- Holds the back of an upright syringe drive in an autosampler.
- Datum in mm: x from the drive's mid-plane, y rearward from its back face, z above the instrument's floor.
- Drive: 40 wide, z 20 to 160, tapped M3 at x ±8, z 45 and 138.
- Floor: M3 nuts at x -12 and 10, y 17.
- The plunger pushes or pulls with 10 N, vertically, 111 in front of the drive's back face. Two struts under the drive's front take most of this.
- Two cable mounts, 19 square, are stuck to the rear face at x -10, z 88 and 168.
- Room: a valve housing begins at z 208, the side panel at x 25.5.
- Weight counts. Fitters use hand tools.
- One per instrument, 800 a year.

An angle with one bend does this job: an upright for the drive and a foot for the floor. It is cut by laser from 3.04 mm aluminium 5052-H32, which saves weight against steel, and bent on the brake.

The struts carry the plunger's force, but I check the angle as if it stood alone. At the foot's screws the moment is 10 N x (111 + 17) mm = 1,280 N mm. Between the two holes and the edges 32 mm of sheet remain, with a section modulus of 50 mm³. That makes 26 MPa, against about 190 MPa at which this alloy yields.

The foot points rearward, away from the drive, so its screws can be reached from above with a hex key. The drive's four screws go in from behind, through 3.4 mm holes.

The upright is 39 mm wide, about as wide as the drive. It ends at 198 mm, which gives the upper cable mount a full seat and stays 10 mm below the valve housing.

The part in CadQuery (millimetres):

```python
"""Bulkhead, drawn where it stands in the instrument: the brief's datum is at x 156, y 5, z 22."""

import cadquery as cq

FLOOR = 22
PLATE = 3.04
BULKHEAD_FOOT = [(144, 22), (166, 22)]
BACK_HOLES = [(x, z) for x in (-8, 8) for z in (25, 118)]
SYRINGE_DRIVE = (156, 5, 42)

x, y, z = SYRINGE_DRIVE

# Section of a sheet with a square bend of inner radius PLATE
section = [
    (y, 220),
    (y, FLOOR),
    (y + 25, FLOOR),
    (y + 25, FLOOR + PLATE),
    (y + PLATE, FLOOR + PLATE),
    (y + PLATE, 220),
]
inner = cq.selectors.NearestToPointSelector((x - 0.5, y + PLATE, FLOOR + PLATE))
outer = cq.selectors.NearestToPointSelector((x - 0.5, y, FLOOR))

bulkhead = (
    cq.Workplane("YZ", origin=(x - 20, 0, 0))
    .polyline(section)
    .close()
    .extrude(39)
    .edges(inner)
    .fillet(PLATE)
    .edges(outer)
    .fillet(2 * PLATE)
)

bulkhead = (
    bulkhead.copyWorkplane(cq.Workplane("XZ", origin=(0, y, 0)))
    .pushPoints([(x + u, z + v) for u, v in BACK_HOLES])
    .circle(3.4 / 2)
    .cutBlind(-PLATE)
)

bulkhead = (
    bulkhead.copyWorkplane(cq.Workplane("XY", origin=(0, 0, FLOOR)))
    .pushPoints(BULKHEAD_FOOT)
    .circle(3.4 / 2)
    .cutBlind(PLATE)
)

result = bulkhead
```
